- Holds a quadcopter's tilting camera head to the front bulkhead. 200,000 a year.
- Datum: middle of the tilt axis; x left, y aft, z up.
- Head: drum 20 across, 22.4 wide, on 4.2 trunnions. It looks forward to straight down.
- Bulkhead face at y = 10.6. Posts of 3.2 at x ±18.4, z 4.8 end at y = -0.3. Two studs, 1.5 long, at x -9.2 and 7.5, z 12.9. Fingers reach forward to just behind the trunnions.
- Left: gears between x = 14.3 and 15.8, the largest 5.5 in radius. The middle one, 8.2 behind the axis and 3.0 above it, is loose on its pin and must be kept on.
- The gear frame is screwed on from behind at x 10.4, z 12.4, pulling with about 2 N.
- Right: a 1 mm cable leaves the trunnion and runs aft.
- Folded arms rest against the outsides at x ±21.65.
- The nose overhead starts at z = 15.6. Its two headlight barrels, centred near x ±21, hang down to z = 11.7.

Two hollow cheeks carry the trunnions, and a hood over the head joins them into one stiff piece. Moulded in ABS with 1.1 mm walls, it draws straight forward. The ends of the hood are solid and up to 3.2 mm thick, so they set the cooling time and may sink.

The trunnions enter through slots from behind, 4.4 mm wide at the axis. The cradle slides over the finished head, and the bulkhead's fingers close the slots, so no split bearing caps are needed.

Gears fill the left cheek and the cable uses the right one. A rib outside the gears, 0.15 mm away at its front end and 0.3 mm at the loose one, keeps that one on its pin. Both cheeks end at x = 21.65, where the folded arms rest.

Two sunk screws reach the posts beside the tilt axis, close to where the head bears. The hood's hollow back fits over the two studs, which set the position before the screws go in. The hood also has the pilot hole for the gear frame's screw.

CAD program (FreeCAD, mm):

```python
"""Camera cradle, placed as in the whole craft: the middle of the tilt axis lies at x = 0, y = -64.6, z = 20.2."""

import math
import FreeCAD as App
import Part
from FreeCAD import Vector

WALL = 1.1
DRAFT = 1.0
GAP = 0.15  # between mouldings that move or slip together
PILOT_D = 1.1
CLEAR_D = 1.6
BULKHEAD_Y = -54.0
BROW_Z = 35.8
TILT_Y = -64.6
TILT_Z = 20.2
BARREL_D = 20.0
TRUNNION_D = 4.2
CHEEK_X, CHEEK_Z, CHEEK_FRONT_Y = (11.6, 21.65), (12.8, 31.7), -72.2
CHEEK_SCREW, CHEEK_SCREW_Y = (18.4, 25.0), -66.0  # x, z; the y where the screw's head bears
GEAR_W = 1.5
FRAME_X = 13.05
FRAME_T = WALL
GEAR_X = FRAME_X + FRAME_T + GAP
KEEPER_X = GEAR_X + GEAR_W + GAP  # a rib in the cheek keeps the idler on
FRAME_SCREW = (10.4, 32.6)
HOOD_Y, HOOD_CORE = -63.0, (-10.0, 8.3, 31.8, 34.4)


def oblong(x0, x1, z0, z1):
    return [(x0, z0), (x1, z0), (x1, z1), (x0, z1)]


def outline(points, radii, inset=0.0):
    """A closed wire round a convex polygon, with its sides moved inward and its corners rounded."""
    corners = []
    for i, (point, radius) in enumerate(zip(points, radii)):
        before = (points[i - 1] - point).normalize()
        after = (points[(i + 1) % len(points)] - point).normalize()
        inward = (before + after).normalize()
        half = before.getAngle(after) / 2
        corner = point + inward * (inset / math.sin(half))
        reach = radius / math.tan(half)
        middle = corner + inward * (radius / math.sin(half) - radius)
        corners.append((corner + before * reach, middle, corner + after * reach))
    edges = []
    for i, (start, middle, end) in enumerate(corners):
        if radii[i] > 0:
            edges.append(Part.Arc(start, middle, end).toShape())
        edges.append(Part.LineSegment(end, corners[(i + 1) % len(corners)][0]).toShape())
    return Part.Wire(edges)


def prism(points, start, end, draft=DRAFT, radius=0.0):
    """The x, z profile extruded from one y to another; it narrows on its way by the draft."""
    inset = abs(end - start) * slope(draft)
    first = outline([Vector(x, start, z) for x, z in points], [radius] * len(points))
    last = outline([Vector(x, end, z) for x, z in points], [max(radius - inset, 0.0)] * len(points), inset)
    return Part.makeLoft([first, last], True, True)


def cone(d, centre, start, end, draft):
    """A round prism toward the bulkhead; it narrows on its way by the draft."""
    length = end - start
    return Part.makeCone(d / 2, d / 2 - length * slope(draft), length, Vector(centre[0], start, centre[1]), Vector(0, 1, 0))


def hole(d, centre, start, end):
    """A straight hole toward the nose."""
    return Part.makeCylinder(d / 2, start - end, Vector(centre[0], start, centre[1]), Vector(0, -1, 0))


def pair(*solids):
    return [s for solid in solids for s in (solid, solid.mirror(Vector(0, 0, 0), Vector(1, 0, 0)))]


def slope(angle=DRAFT):
    return math.tan(math.radians(angle))


def cheek_body(wall=0.0):
    """The left cheek: round in front, falling toward the nose."""
    (x0, x1), (z0, z1), front, rear = CHEEK_X, CHEEK_Z, CHEEK_FRONT_Y + wall, BULKHEAD_Y + wall
    points = [(front, z0 + 0.35 + wall), (rear, z0 + wall), (rear, z1 - wall), (-61 + 0.3 * wall, z1 - 0.2 - wall), (front, 25.6 - 0.6 * wall)]
    radius = 6 - wall
    profile = outline([Vector(0, y, z) for y, z in points], [radius, 0, 0, radius, radius])
    cheek = Part.Face(profile).extrude(Vector(x1 + 1, 0, 0))
    lean = 20 * slope(0.7)
    plan = [(x0 + wall, BULKHEAD_Y + 2), (x1 - wall, BULKHEAD_Y + 2), (x1 - wall - lean, BULKHEAD_Y - 20), (x0 + wall + lean, BULKHEAD_Y - 20)]
    plan = Part.makePolygon([Vector(x, y, 0) for x, y in [*plan, plan[0]]])
    cheek = cheek.common(Part.Face(plan).extrude(Vector(0, 0, 40))).Solids[0]
    outside = max(cheek.Faces, key=lambda f: f.CenterOfMass.x)
    cheek = cheek.makeFillet(2.6 - wall, [e for e in outside.Edges if e.CenterOfMass.y < rear - 0.1])
    return cheek.Solids[0]


def hood_outline():
    low, high = TILT_Z + BARREL_D / 2 + 0.4, BROW_Z - 0.2
    return [(-14, low), (14, low), (14, CHEEK_Z[1] + 0.3), (10.6, high), (-10.6, high), (-14, CHEEK_Z[1] + 0.3)]


def trunnion_slot():
    """Takes the trunnions from behind."""
    r = TRUNNION_D / 2 + 0.1
    x = -FRAME_X - 0.5
    bottom, top = Vector(x, TILT_Y, TILT_Z - r), Vector(x, TILT_Y, TILT_Z + r)
    nose = Part.Arc(top, Vector(x, TILT_Y - r, TILT_Z), bottom).toShape()
    mouth = Part.makePolygon([bottom, Vector(x, BULKHEAD_Y + 1, TILT_Z - r - 0.2), Vector(x, BULKHEAD_Y + 1, TILT_Z + r + 0.2), top])
    return Part.Face(Part.Wire([nose, *mouth.Edges])).extrude(Vector(-2 * x, 0, 0))


cradle = prism(hood_outline(), BULKHEAD_Y, HOOD_Y).multiFuse(pair(cheek_body())).removeSplitter()
cradle = cradle.cut(pair(cheek_body(WALL)))
cradle = cradle.cut(prism(oblong(*HOOD_CORE), BULKHEAD_Y, HOOD_Y + WALL, radius=0.5))

# Hole for the tilt frame's screw, and the idler's keeper
cradle = cradle.cut(hole(PILOT_D, FRAME_SCREW, BULKHEAD_Y, HOOD_Y + 2))
inside = cheek_body(WALL / 2)
keeper = inside.common(prism(oblong(KEEPER_X, KEEPER_X + 1.3, CHEEK_Z[0], TILT_Z + 1.2), CHEEK_FRONT_Y, BULKHEAD_Y - 0.2, 0.55))

# Sunk screws in the cheeks
seat = inside.common(cone(4.8, CHEEK_SCREW, -73, CHEEK_SCREW_Y + WALL, 0.7))
cradle = cradle.multiFuse([keeper, *pair(seat)]).removeSplitter()
cradle = cradle.cut(pair(cone(3.0, CHEEK_SCREW, -73, CHEEK_SCREW_Y, 0.7)))
cradle = cradle.cut(pair(hole(CLEAR_D, CHEEK_SCREW, CHEEK_SCREW_Y + WALL, CHEEK_SCREW_Y)))
cradle = cradle.cut(trunnion_slot())

result = cradle.removeSplitter()
Part.show(result)
```
